- Holds the pusher propeller on its motor shaft at the tail of a drone, and ends the hub in the airstream.
- Shaft: M6 × 1, right-hand thread, standing 8 mm out of the propeller's hub.
- Propeller hub: 22 mm across, 12 mm thick, with a flat rear face and a 6.1 mm bore.
- Seen from behind, the propeller turns anticlockwise, at about 9,500 rpm. Peak torque is 1.6 N m. When the drone is disarmed or stopped by radio, the motor controller brakes the propeller. Thrust pushes the hub forward, away from the nut.
- Crews change propellers outdoors with an ordinary spanner.
- 120 a year.

Thrust pulls away from this nut, so it only has to clamp the hub and run true. I turn it from 6061-T6 bar, thread included, so that face, thread and cone share one axis.

The clamping face is 16 mm across, inside the 22 mm hub. The M6 bore is 9.5 mm deep, so the 8 mm of shaft never bottoms before the hub is tight; the drill's core goes on to 11 mm.

Behind a 5 mm rim the nut tapers to 2 mm at a length of 21 mm. Two flats, 10 mm apart, begin just behind the rim and leave 2 mm of wall beside the thread.

A right-hand thread is correct here: under power, air drag on the propeller turns the nut clockwise against the shaft, which tightens it. Braking does the opposite: the propeller runs on and tries to unscrew the nut, so friction has to hold it. Tighten the nut to 3 N m at every change, about 25 N at the end of a 120 mm spanner. That clamps the hub with 3 / (0.2 × 0.006) = 2,500 N. At a friction of 0.2 and a mean radius of 5.9 mm, the hub's front face alone then resists 2.9 N m, against the motor's peak of 1.6 N m.

The part in FreeCAD (millimetres):

```python
"""Cone nut. Holds the pusher propeller on its M6 shaft; the propeller's drag tightens it."""

import FreeCAD as App
import Part
from FreeCAD import Vector

PUSHER_SHAFT = 6
CONE_D, CONE_TIP, CONE_RIM, CONE_L = 16, 2, 5, 21
CONE_THREAD, CONE_FLATS = 8, 10

rim = Part.makeCylinder(CONE_D / 2, CONE_RIM)
cone = Part.makeCone(CONE_D / 2, CONE_TIP / 2, CONE_L - CONE_RIM, Vector(0, 0, CONE_RIM))
nut = rim.fuse(cone).removeSplitter()
nut = nut.cut(Part.makeCylinder(PUSHER_SHAFT / 2, CONE_THREAD + 1.5))
nut = nut.cut(Part.makeCylinder(PUSHER_SHAFT / 2 - 0.5, CONE_THREAD + 3))
for x in (CONE_FLATS / 2, -CONE_FLATS / 2 - CONE_D):  # flats for a spanner
    nut = nut.cut(Part.makeBox(CONE_D, CONE_D, CONE_L, Vector(x, -CONE_D / 2, CONE_RIM + 0.5)))

result = nut
Part.show(result)
```
